- Filter panel for the side wall of a pool robot's debris basket. The plastic frame is moulded round it, flush with its inner face.
- Must stop grains of 0.15 mm and pass its share of 10 m³/h.
- Datum: y rearward, z up, in the plane of the wall. The wall has three windows, given by their corners:
  - (38, 114), (98, 114), (98, 174), (38, 174)
  - (104, 114), (153, 114), (181, 174), (104, 174)
  - (88, 40), (119, 40), (150, 108), (84.5, 108)
- The frame's wall is 2 mm thick and needs a few millimetres of panel to hold on every outer edge.
- Rinsed with a hose, in chlorinated water for years.
- Both side walls take the same panel: 40,000 a year.

One panel covers all three windows. Three separate pieces would mean three to place in the mould each time, and more edges that could slip.

The outline follows the outer edges of the windows and overlaps them by 4 to 6 mm, enough for the frame to grip. That makes an L-like shape, 157 mm long and 144 mm high, with a sloping rear edge. The corners are rounded to 2 mm, so they neither fray nor fold when the plastic flows over them.

Woven polyester with 100 micron openings stops the 0.15 mm grains. About a third of it is open, so the 107 cm² of windows give some 35 cm² for the water. That takes threads of about 0.07 mm, and such a cloth is some 0.13 mm thick, thin enough to lie inside the 2 mm wall.

The panel is therefore 0.13 mm thick. A plain weave of 0.3 mm with the same openings would be only a sixth open, and give 17 cm², so the cloth is ordered by its thickness as well as its openings.

A steel-rule die cuts the whole outline in one stroke. The weave is the same on both faces, so one die serves the left and the right wall.

The part in FreeCAD (millimetres):

```python
"""Side mesh, laid flat: x is the brief's y, y runs up the wall from the brief's z = 30 (the basket's underside), and z is the thickness."""

import math
import FreeCAD as App
import Part
from FreeCAD import Vector

BASKET_TOP = 200
BASKET_BOTTOM = 30
BASKET_HALF = (92, 95)
MESH_T, MESH_CORNER = 0.13, 2  # a plain weave of 0.07 threads
SIDE_LEAN = (BASKET_HALF[1] - BASKET_HALF[0]) / (BASKET_TOP - BASKET_BOTTOM)


def up_wall(z, lean):
    return (z - BASKET_BOTTOM) * math.hypot(1, lean)


def rounded_polygon(points, radius):
    """A closed wire through the points, with every corner rounded."""
    corners = []
    for i, p in enumerate(points):
        a = (points[i - 1] - p).normalize()
        b = (points[(i + 1) % len(points)] - p).normalize()
        half = a.getAngle(b) / 2
        setback = radius / math.tan(half)
        middle = p + (a + b).normalize() * (radius / math.sin(half) - radius)
        corners.append((p + a * setback, middle, p + b * setback))
    edges = []
    for i, (start, middle, end) in enumerate(corners):
        edges.append(Part.Arc(start, middle, end).toShape())
        edges.append(Part.LineSegment(end, corners[(i + 1) % len(corners)][0]).toShape())
    return Part.Wire(edges)


SIDE_MESH = [(y, up_wall(z, SIDE_LEAN)) for y, z in [(33, 110), (80, 110), (83.5, 35), (122.5, 35), (190, 179), (33, 179)]]
outline = [Vector(x, y, 0) for x, y in SIDE_MESH]

panel = Part.Face(rounded_polygon(outline, MESH_CORNER)).extrude(Vector(0, 0, MESH_T))

result = panel
Part.show(result)
```
